One stepper drives the lifting belt of a 3D printer. This part hangs the motor, shaft up, under a 20 mm slotted rail, and carries two idlers that press on the belt's back. Motor and idlers must move together to tension the belt.

Datum: the motor's axis, y toward the rear.

- Motor: 42 mm square, pilot 22 mm, four M3 on a 31 mm square, weight 0.28 kg.
- Idler axles: M5 at x = ±27, y = -19.
- Rail axis at y = 33 in the middle setting, with M4 slot nuts.
- Take-up: 4 mm to the rear, 8 mm forward.
- Belt force: up to 80 N, 6 mm above the rail's underside.
- A neighbouring cover allows 35 mm to the left of the datum and, in the middle setting, 36 mm to the front.
- Three a year; indoor use.

Everything that must move together sits on one flat plate, so the idlers keep their place beside the pulley at every belt setting. It is laser-cut from 5 mm acrylic, 68 mm wide and 75 mm long, with its front edge 27 mm ahead of the motor's axis.

Two slots, 4.5 mm wide at x = ±24, run front to back. Their centres span 12 mm, from y = 29 to 41. With the screws at 33, that gives exactly 4 mm to the rear and 8 mm forward.

The belt pulls about 8.5 mm above the plate's middle: 80 x 8.5 = 680 N mm. The motor's weight adds up to 90 N mm. With the plate fully forward, the slots cross the rail's front edge and leave a section of 59 x 5 mm, so the stress is 770/246 = 3.1 MPa, low for acrylic.

The motor hole is 23 mm, for easy entry of the pilot. Acrylic softens with heat, so the motor's face temperature is to be tested over a long print.

The part in FreeCAD (millimetres):

```python
"""Z motor plate. About the motor's axis."""

import FreeCAD as App
import Part
from FreeCAD import Vector

PROFILE = 20
HALF = PROFILE / 2
DEPTH = 380
POST_Y = DEPTH / 2 - HALF
THICK = 5
M3_CLEAR, M4_CLEAR, M5_CLEAR = 3.4, 4.5, 5.5
MOTOR_HOLES = 31
MOTOR_SEAT = 23
Z_MOTOR_Y, Z_IDLER = 147, (27, 128)  # idlers
Z_PLATE_W, Z_PLATE_FRONT, Z_PLATE_REAR, Z_PLATE_SCREW, Z_SLACK, Z_TAKE_UP = 68, 120, 195, 24, 4, 8
SIDES = (-1, 1)


def square_of(pitch, x=0, y=0):
    return [(x + i * pitch / 2, y + j * pitch / 2) for i in SIDES for j in SIDES]


def hole(diameter, x=0, y=0):
    return Part.makeCylinder(diameter / 2, THICK, Vector(x, y, 0))


def slot(travel, width, x, y):
    r = width / 2
    low, high = y - travel / 2, y + travel / 2
    wire = Part.Wire([
        Part.Arc(Vector(x + r, high, 0), Vector(x, high + r, 0), Vector(x - r, high, 0)).toShape(),
        Part.LineSegment(Vector(x - r, high, 0), Vector(x - r, low, 0)).toShape(),
        Part.Arc(Vector(x - r, low, 0), Vector(x, low - r, 0), Vector(x + r, low, 0)).toShape(),
        Part.LineSegment(Vector(x + r, low, 0), Vector(x + r, high, 0)).toShape(),
    ])
    return Part.Face(wire).extrude(Vector(0, 0, THICK))


plate = Part.makeBox(
    Z_PLATE_W, Z_PLATE_REAR - Z_PLATE_FRONT, THICK, Vector(-Z_PLATE_W / 2, Z_PLATE_FRONT - Z_MOTOR_Y, 0)
)
plate = plate.makeFillet(4, [e for e in plate.Edges if e.BoundBox.ZLength > THICK / 2])

cuts = [hole(MOTOR_SEAT)]
cuts += [hole(M3_CLEAR, x, y) for x, y in square_of(MOTOR_HOLES)]
for side in SIDES:
    cuts.append(hole(M5_CLEAR, side * Z_IDLER[0], Z_IDLER[1] - Z_MOTOR_Y))
    # they tension the belt
    cuts.append(
        slot(Z_SLACK + Z_TAKE_UP, M4_CLEAR, side * Z_PLATE_SCREW, POST_Y - Z_MOTOR_Y + (Z_TAKE_UP - Z_SLACK) / 2)
    )

result = plate.cut(cuts)
Part.show(result)
```
